We need the body of a pneumatic four-jaw gripper, 400 a year, under 300 g. Heights run from the mounting face. On a 56 mm circle the adapter has M5 threads at 0, 90, 180 and 270°, 4 mm pins at 157.5 and 337.5°, and air at 250 and 290°. A 45 mm piston works below z = 23.5 at up to 8 bar and needs an upper stop at 16.96. Its 10 mm stem runs in a 16 x 6 bush with a 10 x 1.5 O-ring. A cover with a 46 mm spigot seats at 2.8, with M3 screws on the diagonals at radius 26. From 29 to 40, four steel jaws slide on the diagonals on side ribs at 30.7, 33.7 and 36.7: 15° flanks, 0.85 high at the tips, 14.6 overall, on bodies 10 wide. Each brings 500 N, 25 and 20 N·m. A 40 mm wedge cross drops in to 26.5. Two M5 fittings and two round 4 mm switches go in the side. A third M5 port there, plugged, is for purge air to the wedge. On top, a cover takes two M3 screws at radius 13.5, at 0 and 180°, with a 20.6 x 5.2 label beside it at y = -19.9.

The mass limit calls for aluminium, and the rib loads for a strong grade with a hard surface: 7075-T6, turned from bar, milled, broached, fine-bored, hard anodised and honed in the cylinder.

Two toothed channels cross at the centre and run right through, so a broach can pass. They are 10.2 wide and 14.9 across the grooves. The wedge drops down the same cross into a room whose floor is at 26.2. Open pockets 9.5 wide between the channels take the M5 heads.

The bush sits in a 21 mm boss that hangs from the cylinder's roof, with the rod seal above it; the boss's end is the upper stop. The cylinder widens to 46 below the bore. Air for opening enters there, and air for closing enters at the roof, so the piston seal crosses neither hole. Mouth and bore both start with 20° lead-ins. The two 4.2 C-slots have side windows, so a switch can be changed without taking the body off its adapter.

CAD program (build123d, mm):

```python
"""Housing."""

from math import cos, hypot, radians, sin, tan
from build123d import *

BODY_D = 76
BODY_H = 40
FOOT_D = 70  # the body steps in under the collar
FOOT_H = 14
COLLAR_TOP = 29
FLATS = 66
BEVEL_H = 4
BEVEL_ANGLE = 30
EDGE = 0.3
MOUNT_R = 28  # four ISO 4762 M5 screws on a circle of 56
MOUNT_D = 5.5
POCKET_W = 9.5
SIDE_FLAT_X = 36.5
SIDE_FLAT_Y = 3.5
LABEL_Y = -19.9
LABEL_L = 20.6
LABEL_W = 5.2
LABEL_PLAY = 0.15
LABEL_SEAT = 0.4
LABEL_EDGE = 0.2
COLLAR_EDGE_ARC = 46  # the chamfer on the collar stops short of the guide block
DOWEL_D = 4  # H7, for the adapter's ISO 2338 centring pins
DOWEL_DEPTH = 6
DOWEL_ANGLES = (157.5, 337.5)
JAW_ANGLES = (45, 135, 225, 315)
JAW_STROKE = 4
CHANNEL_W = 10.2
GROOVES_W = 14.9
GROOVE_H = 2.1  # at the channel's wall
TOOTH_EDGE = 0.2  # the chamfers on the housing's teeth clear the radii at the roots of the jaw's ribs
FLANK_ANGLE = 15
RIB_PITCH = 3
RIB_LEVELS = [1.7 + k * RIB_PITCH for k in range(3)]
WEDGE_ANGLE = 33
ROOM_D = 20  # the housing's room for the wedge
ROOM_FLOOR = 26.2
ROOM_ARM_W = 7.4
ROOM_ARM_END = 22
ROOM_CORNER = 3.2
BORE_D = 45
ROD_D = 10
PISTON_Z = 4.8
PISTON_STROKE = JAW_STROKE / tan(radians(WEDGE_ANGLE))
CUP_FLOOR = 6
MOUTH_D = 46
MOUTH_END = 8.8
LEAD_ANGLE = 20  # wherever a seal is pushed on or in
BORE_ROOF = 23.5
GUIDE_D = 21
GUIDE_END = PISTON_Z + CUP_FLOOR + PISTON_STROKE
BUSH = (ROD_D, 16, 6)
BUSH_SHOULDER = GUIDE_END + BUSH[2] + 0.2
ROD_GLAND = (12.4, 2)
LIP_D = ROD_D + 0.3
BASE_D = 47
BASE_Z = 0.2
BASE_T = 2.6
BASE_PLAY = 0.15
BASE_SCREW_R = 26
BASE_THREAD = 6.5
BASE_SEAT = BASE_Z + BASE_T
BASE_LEAD = 0.4
EAR_W = 8.4
EAR_FILLET = 2.7
COVER_SCREW_R = 13.5
COVER_THREAD = 6
COVER_LEAD = 0.6  # the screw's head reaches through the cover into the housing
PORT_A, PORT_B = 250, 290
PORT_Z = 8.5
PORT_FACE = FOOT_D / 2 - 0.4
PORT_FACE_D = 9
PORT_THREAD = 4.8  # M5 x 0.8
PORT_END = 26.5
FEED_D = 2.2
FEED_Z = 7.6
CROSS_Z = 23.7  # it opens in the cylinder's roof, above the piston seal's way
CROSS_END = 20
RISER_D = 2.5
RISER_DEPTH = CROSS_Z - 0.5
CROSS_THREAD = 5
DIRECT_SEAT_D = 7  # M4 direct ports, with seats for O-rings 4 x 1.5
DIRECT_SEAT = 1.1
DIRECT_THREAD = 6.5
DIRECT_DEPTH = 7.6
PURGE_ANGLE = 258
PURGE_Z = 25
PURGE_FEED_Z = 25.9
PURGE_THREAD = 6.5
TAP_DRILL = {3: 2.5, 4: 3.3, 5: 4.2}
PITCH = {2: 0.4, 3: 0.5, 4: 0.7, 5: 0.8}
DRILL_PAST = 3  # pitches that a blind hole is drilled past its thread
RECESS_ANGLE = 68
RECESS_W = 12
RECESS_FLOOR = 29.5
RECESS_TOP = 28
RECESS_CORNER = 2.2
SCOOP_W = 13
SCOOP_FLOOR = 29.8
SCOOP_TOP = 35
SCOOP_CORNER = 4.2
C_SLOT_D = 4.2
C_SLOT_R = 27
C_SLOT_SIDES = (-2.8, 2.8)
C_SLOT_DEPTH = 28.3
C_NECK_W = 2.6
C_WINDOWS = ((14.4, RECESS_TOP - EDGE), (-2, 13.4))  # from and to, along each slot
C_WINDOW_W = C_SLOT_D + 0.1
C_WINDOW_CORNER = 1.3


def polar(r, angle, side=0):
    """The point r out along a bearing and side to the left of it."""
    a = radians(angle)
    return r * cos(a) - side * sin(a), r * sin(a) + side * cos(a)


def radial(r, angle, z, side=0):
    """A plane that looks outward along a bearing; its y is up."""
    return Plane((*polar(r, angle, side), z), x_dir=(*polar(0, angle, 1), 0), z_dir=(*polar(1, angle), 0))


def groove_flank(level, way, y):
    """The height of a groove's upper (way 1) or lower (way -1) flank, y from the channel's middle."""
    return level + way * (GROOVE_H / 2 - (y - CHANNEL_W / 2) * tan(radians(FLANK_ANGLE)))


def both_sides(half):
    return half + [(-y, z) for y, z in reversed(half)]


def channel_profile():
    wall, tip, top = CHANNEL_W / 2, GROOVES_W / 2, BODY_H - COLLAR_TOP
    flank = ((wall, TOOTH_EDGE), (wall + TOOTH_EDGE, 0), (tip, 0))
    grooves = [(y, groove_flank(level, way, y) + way * edge) for level in RIB_LEVELS for way in (-1, 1) for y, edge in flank[::-way]]
    return both_sides([(wall, 0), *grooves, (wall, top - EDGE), (wall + 2 * EDGE, top + EDGE)])


def lead_in(rise):
    """The length of a seal's lead-in."""
    return rise / tan(radians(LEAD_ANGLE))


def eared_outline(grow=0):
    """The bottom cover's outline: a disc with an ear for each screw."""
    with BuildSketch() as outline:
        Circle(BASE_D / 2 + grow)
        for angle in JAW_ANGLES[:2]:
            SlotCenterToCenter(2 * BASE_SCREW_R, EAR_W + 2 * grow, rotation=angle)
        fillet([v for v in outline.vertices() if abs(hypot(v.X, v.Y) - BASE_D / 2 - grow) < 0.01 and abs(v.Y) > 1], EAR_FILLET - grow)
    return outline.sketch


def scoop_outline():
    """The notch through the collar that gives the switch leads room; its floor is parallel to the flat."""
    sides, a = (-SCOOP_W / 2, SCOOP_W / 2), radians(RECESS_ANGLE)
    inner = [polar((SCOOP_FLOOR - side * cos(a)) / sin(a), RECESS_ANGLE, side) for side in sides]
    return [inner[0], *(polar(BODY_D / 2 + SCOOP_W, RECESS_ANGLE, side) for side in sides), inner[1]]


def drill_depth(size, thread):
    return thread + DRILL_PAST * PITCH[size]


def turned(profile):
    """A sketch to revolve about z, from (radius, z) points."""
    with BuildSketch(Plane.XZ) as section:
        Polygon(*profile, align=None)
    return section.sketch


def bore(place, d, depth, lead=0, point=0):
    """What a drill takes out below a plane: with a lead-in at the mouth, and the drill's point if its angle is given."""
    r, tip = d / 2, d / 2 / tan(radians(point / 2)) if point else 0
    mouth = [(r + lead, 0), (r, -lead)] if lead else [(r, 0)]
    with BuildPart() as hole:
        revolve(turned([(0, 0), *mouth, (r, -depth), (0, -depth - tip)]), Axis.Z)
    return hole.part.moved(place.location if isinstance(place, Plane) else place)


def tapped(place, size, thread, lead=EDGE):
    """A blind metric thread with its tap hole."""
    return [bore(place, size, thread, lead), bore(place, TAP_DRILL[size], drill_depth(size, thread), point=140)]


def at(r, angle, z, side=0):
    return Pos(*polar(r, angle, side), z)


def below(r, angle, z=0, side=0):
    return at(r, angle, z, side) * Rot(180, 0, 0)


def cylinder_profile():
    """From the cover's seat to the roof."""
    mouth, wall = MOUTH_D / 2, BORE_D / 2
    return [(mouth + BASE_LEAD, BASE_SEAT), (mouth, BASE_SEAT + lead_in(BASE_LEAD)), (mouth, MOUTH_END), (wall, MOUTH_END + lead_in(mouth - wall)), (wall, BORE_ROOF)]


def guide_profile():
    """From the boss's end to the lip; the bush closes the rod seal's gland."""
    seat, gland, top = BUSH[1] / 2, ROD_GLAND[0] / 2, BUSH_SHOULDER + ROD_GLAND[1]
    return [(seat + EDGE, GUIDE_END), (seat, GUIDE_END + EDGE), (seat, BUSH_SHOULDER), (gland + EDGE, BUSH_SHOULDER), (gland, BUSH_SHOULDER + EDGE), (gland, top), (LIP_D / 2, top)]


def housing_profile():
    foot, collar = FOOT_D / 2, BODY_D / 2
    return [*guide_profile()[::-1], (GUIDE_D / 2, GUIDE_END), (GUIDE_D / 2, BORE_ROOF), *cylinder_profile()[::-1],
            (MOUTH_D / 2 + BASE_LEAD, 0), (foot - EDGE, 0), (foot, EDGE), (foot, FOOT_H), (collar - EDGE, FOOT_H), (collar, FOOT_H + EDGE),
            (collar, BODY_H - EDGE), (collar - EDGE, BODY_H), (ROOM_D / 2 + EDGE, BODY_H), (ROOM_D / 2, BODY_H - EDGE), (ROOM_D / 2, ROOM_FLOOR),
            (LIP_D / 2 + EDGE, ROOM_FLOOR), (LIP_D / 2, ROOM_FLOOR - EDGE)]


flat, bevel = FLATS / 2, BEVEL_H * tan(radians(BEVEL_ANGLE))
with BuildPart() as housing:
    # Turned body with cylinder, stem guide and wedge room
    revolve(turned(housing_profile()), Axis.Z)
    # Guide block: four bevelled flats, each with a screw pocket
    for angle in (0, 90, 180, 270):
        with BuildSketch(Plane.XZ.rotated((0, 0, angle))):
            Polygon((flat, COLLAR_TOP), (BODY_D, COLLAR_TOP), (BODY_D, BODY_H), (flat - bevel, BODY_H), (flat, BODY_H - BEVEL_H), align=None)
        extrude(amount=BODY_D / 2, both=True, mode=Mode.SUBTRACT)
        with BuildSketch(Plane.XZ.rotated((0, 0, angle + 90)).offset(MOUNT_R)):
            Polygon(*both_sides([(POCKET_W / 2, COLLAR_TOP), (POCKET_W / 2, BODY_H - EDGE), (POCKET_W / 2 + EDGE, BODY_H)]), align=None)
        extrude(amount=POCKET_W, mode=Mode.SUBTRACT)
        add(bore(at(MOUNT_R, angle, BODY_H), POCKET_W, BODY_H - COLLAR_TOP, EDGE), mode=Mode.SUBTRACT)
        add([bore(at(MOUNT_R, angle, COLLAR_TOP), MOUNT_D, COLLAR_TOP, EDGE), bore(below(MOUNT_R, angle), MOUNT_D, 1, EDGE)], mode=Mode.SUBTRACT)
        with BuildSketch(Plane.XZ.rotated((0, 0, angle - COLLAR_EDGE_ARC / 2))):
            with Locations((BODY_D / 2 + EDGE, COLLAR_TOP + EDGE)):
                RegularPolygon(3 * EDGE, 4)
        revolve(axis=Axis.Z, revolution_arc=COLLAR_EDGE_ARC, mode=Mode.SUBTRACT)
    # Two toothed channels, straight across, and the wedge room's arms below them
    for angle in JAW_ANGLES[:2]:
        with BuildSketch(radial(0, angle, COLLAR_TOP)):
            Polygon(*channel_profile(), align=None)
        extrude(amount=BODY_D, both=True, mode=Mode.SUBTRACT)
        with BuildSketch(Plane.XY.offset(ROOM_FLOOR)):
            RectangleRounded(2 * ROOM_ARM_END, ROOM_ARM_W, ROOM_CORNER, rotation=angle)
        extrude(amount=COLLAR_TOP - ROOM_FLOOR, mode=Mode.SUBTRACT)
    # Label recess, and threads for the top cover
    with BuildSketch(Plane.XY.offset(BODY_H)):
        with Locations((0, LABEL_Y)):
            SlotOverall(LABEL_L + 2 * LABEL_PLAY, LABEL_W + 2 * LABEL_PLAY)
    extrude(amount=-LABEL_SEAT, mode=Mode.SUBTRACT)
    with BuildSketch(Plane.XY.offset(BODY_H)):
        with Locations((0, LABEL_Y)):
            SlotOverall(LABEL_L + 2 * (LABEL_PLAY + LABEL_EDGE), LABEL_W + 2 * (LABEL_PLAY + LABEL_EDGE))
    extrude(amount=-EDGE, taper=45, mode=Mode.SUBTRACT)
    for angle in (0, 180):
        add(tapped(at(COVER_SCREW_R, angle, BODY_H), 3, COVER_THREAD, COVER_LEAD), mode=Mode.SUBTRACT)
    # Shallow flat on the collar
    with BuildSketch(Plane.XY.offset(FOOT_H)):
        with Locations((SIDE_FLAT_X, SIDE_FLAT_Y)):
            Rectangle(RECESS_W, RECESS_W, align=Align.MIN)
    extrude(amount=COLLAR_TOP - FOOT_H, mode=Mode.SUBTRACT)
    # Mounting face: seat of the bottom cover, its threads, and the pin holes
    extrude(eared_outline(BASE_PLAY), amount=BASE_SEAT, mode=Mode.SUBTRACT)
    for angle in JAW_ANGLES:
        add(tapped(below(BASE_SCREW_R, angle, BASE_SEAT), 3, BASE_THREAD), mode=Mode.SUBTRACT)
    for angle in DOWEL_ANGLES:
        add([bore(below(MOUNT_R, angle), DOWEL_D, DOWEL_DEPTH, EDGE), bore(below(MOUNT_R, angle), DOWEL_D - 0.2, DOWEL_DEPTH + 1, point=140)], mode=Mode.SUBTRACT)
    # Main ports, each joined to its direct port in the mounting face
    for angle in (PORT_A, PORT_B):
        face = radial(PORT_FACE, angle, PORT_Z)
        add([bore(face.offset(1), PORT_FACE_D, 1), bore(face, 5, PORT_THREAD, EDGE), bore(face, TAP_DRILL[5], PORT_FACE - PORT_END, point=140)], mode=Mode.SUBTRACT)
        place = below(MOUNT_R, angle)
        add([bore(place, DIRECT_SEAT_D, DIRECT_SEAT), bore(place, 4, DIRECT_THREAD), bore(place, TAP_DRILL[4], DIRECT_DEPTH, point=140)], mode=Mode.SUBTRACT)
    # A feeds under the piston; B rises to a cross hole above it; purge air goes to the wedge room
    for angle, z, end in ((PORT_A, FEED_Z, BORE_D / 2), (PORT_B, CROSS_Z, CROSS_END), (PURGE_ANGLE, PURGE_FEED_Z, ROOM_D / 2 - 1)):
        add(bore(radial(FOOT_D / 2, angle, z), FEED_D, FOOT_D / 2 - end), mode=Mode.SUBTRACT)
    add(bore(below(MOUNT_R, PORT_B), RISER_D, RISER_DEPTH, point=140), mode=Mode.SUBTRACT)
    cross, purge = radial(BODY_D / 2, PORT_B, CROSS_Z), radial(BODY_D / 2, PURGE_ANGLE, PURGE_Z)
    add([bore(cross, 3, CROSS_THREAD, EDGE), bore(cross, TAP_DRILL[3], BODY_D / 2 - PORT_END, point=140)], mode=Mode.SUBTRACT)
    add(tapped(purge, 5, PURGE_THREAD), mode=Mode.SUBTRACT)
    # Switch recess with its two C-slots, and the notch for the leads
    with BuildSketch(radial(RECESS_FLOOR, RECESS_ANGLE, 0)):
        RectangleRounded(RECESS_W, 2 * RECESS_TOP, RECESS_CORNER)
    extrude(amount=RECESS_W, mode=Mode.SUBTRACT)
    for side, (low, high) in zip(C_SLOT_SIDES, C_WINDOWS):
        add(bore(below(C_SLOT_R, RECESS_ANGLE, 0, side), C_SLOT_D, C_SLOT_DEPTH, point=140), mode=Mode.SUBTRACT)
        with BuildSketch(radial(C_SLOT_R, RECESS_ANGLE, 0, side)):
            SlotOverall(2 * (RECESS_TOP - EDGE), C_NECK_W, rotation=90)
            with Locations((0, (low + high) / 2)):
                RectangleRounded(C_WINDOW_W, high - low, C_WINDOW_CORNER)
        extrude(amount=RECESS_FLOOR - C_SLOT_R, mode=Mode.SUBTRACT)
    with BuildSketch() as scoop:
        Polygon(*scoop_outline(), align=None)
        fillet(scoop.vertices().sort_by(Axis.Y)[:2], SCOOP_CORNER)
    extrude(amount=SCOOP_TOP, mode=Mode.SUBTRACT)

result = housing.part
```
